- Padding for the backrest of a leg trainer for older people, 120 a year.
- It is glued to a flat board 552 mm high, about 350 mm wide near the foot and 409 mm at the widest, with a narrower, rounded top.
- A cover of 1 mm vinyl-coated cloth is drawn over it. The cover has a sewn seam all round its face, which must lie straight and not press into the user's back.
- The user leans back with up to 1,200 N while pushing with the legs.
- Indoor use, wiped down daily.

The back takes the whole leg push, so the pad has to spread it without letting the board be felt. Over about 300 x 400 mm of contact, 1,200 N is 10 kPa. A foam layer 38 mm thick is chosen for that; its hardness is to be settled by sitting on it.

The outline follows the board, so there is no ledge under the cover. The front edge is rounded 24 mm all round, which is soft against the shoulder blades and lets the vinyl pass over without creasing.

A shallow groove runs round the face, 32 mm in from the edge. It is 3 mm wide at its floor and 1.5 mm deep, with sloping sides, so the seam sinks in and shows the upholsterer where it belongs. Its outer edge is 28 mm in, clear of the rounding. Moulding the foam gives the rounding and the groove in one step; cutting from slab would need both shaped by hand.

CAD program (FreeCAD, mm):

```python
"""Back foam, lying face up: x runs up the backrest from its foot, and z = 0 is the back of the 12 mm board, so the foam starts at z = 12."""

from math import radians, tan
import FreeCAD as App
import Part
from FreeCAD import Vector


BACK_OUTLINE = [(0, 172, 50), (300, 218, 380), (552, 95, 135)]
BOARD_T = 12
FOAM_T = 38
PAD_EDGE = 24
PAD_SEAM = (32, 3, 1.5, 60)  # the crease of the seam round a pad's face: from the edge, width of its floor, depth, and lean of its sides


def rounded(points, by, z):
    """A flat outline at height z through counterclockwise (x, y, corner radius), grown by an offset."""
    corners = [Vector(x, y, z) for x, y, r in points]
    arcs = []
    for i, corner in enumerate(corners):
        r = points[i][2]
        u = (corner - corners[i - 1]).normalize()
        v = (corners[(i + 1) % len(corners)] - corner).normalize()
        out_u, out_v = Vector(u.y, -u.x, 0), Vector(v.y, -v.x, 0)
        centre = corner - u * (r * tan(u.getAngle(v) / 2)) - out_u * r
        middle = (out_u + out_v).normalize()
        arcs.append([centre + d * (r + by) for d in (out_u, middle, out_v)])
    edges = []
    for i, arc in enumerate(arcs):
        edges.append(Part.Arc(*arc).toShape())
        edges.append(Part.LineSegment(arc[2], arcs[(i + 1) % len(arcs)][0]).toShape())
    return Part.Wire(edges)


def pad_outline(half, by, z):
    return rounded([(x, -y, r) for x, y, r in half] + half[::-1], by, z)


half = BACK_OUTLINE
top = BOARD_T + FOAM_T

pad = Part.Face(pad_outline(half, 0, BOARD_T)).extrude(Vector(0, 0, FOAM_T))
pad = pad.makeFillet(PAD_EDGE, [e for e in pad.Edges if abs(e.CenterOfMass.z - top) < 0.01])

inset, w, deep, lean = PAD_SEAM
floor, half_w = top - deep, w / 2
spread = 2 * deep * tan(radians(lean))
outer, inner = (
    Part.makeLoft([
        pad_outline(half, s * half_w - inset, floor),
        pad_outline(half, s * (half_w + spread) - inset, floor + 2 * deep),
    ], True, True)
    for s in (1, -1)
)
pad = pad.cut(outer.cut(inner))

result = pad
Part.show(result)
```
